We need the hub that joins a fan motor's sheet-steel rotor cup to its shaft. Sizes are in mm, with z running along the axis from the cup's outer face into the cup.

- Cup: base 2 thick, with a central hole of 20.1.
- Shaft: 8.02 across up to z 14.5, then 7.995. It goes in from the cup's open side and must stay fast.
- Front bearing, at z 16: the hub bears on its inner ring, 12.5 across outside. The stationary part begins at 12.6 across and must not be touched.
- Live windings: from radius 18 outward and from z 5 inward. Keep 3 mm away.
- A fixed part stands in front, at z -2.5.

The rotor weighs an estimated 2 kg, with its centre at z 35, and turns at about 2,500 rpm with the shaft horizontal. A spring presses the hub on the bearing with 40 N. Yearly need: 20,000.

The cup's base is only 2 mm thick, too short to hold an 8 mm shaft square, so the hub supplies the length. It is turned from S355, which welds well to the cup.

- **Joint to the cup:** a 20 mm spigot centres in the 20.1 hole. A flange 30 mm across and 3 mm thick lies on the base inside and is laser-welded. The rotor's weight tilts this joint with 20 N x 0.033 m = 0.66 Nm. The flange's radius of 15 mm keeps at least 3 mm from the windings.
- **Shaft seat:** the 8.00 bore grips the 8.02 shaft over 14.5 mm, 1.8 diameters. A small countersink at the inner end leads the shaft in.
- **Bearing face:** the last 1.5 mm is a nose 12 mm across, which touches only the inner ring. The 20 mm body would rub on the stationary part.

Body, nose and bore are turned in one chucking, so the bearing face runs square to the shaft.

CAD program (build123d, mm):

```python
"""Rotor hub."""

from build123d import *

ON_BASE = (Align.CENTER, Align.CENTER, Align.MIN)
CUP_T = 2
HUB_D, HUB_L, HUB_FLANGE_D, HUB_FLANGE_T, HUB_NOSE_D, HUB_NOSE_L = 20, 16, 30, 3, 12, 1.5
SHAFT_D = 8

with BuildPart() as hub:
    Cylinder(HUB_D / 2, HUB_L - HUB_NOSE_L, align=ON_BASE)
    with Locations((0, 0, CUP_T)):
        Cylinder(HUB_FLANGE_D / 2, HUB_FLANGE_T, align=ON_BASE)
    Cylinder(HUB_NOSE_D / 2, HUB_L, align=ON_BASE)
    with Locations((0, 0, HUB_L)):
        CounterSinkHole(SHAFT_D / 2, SHAFT_D / 2 + 0.3, counter_sink_angle=90)

result = hub.part
```
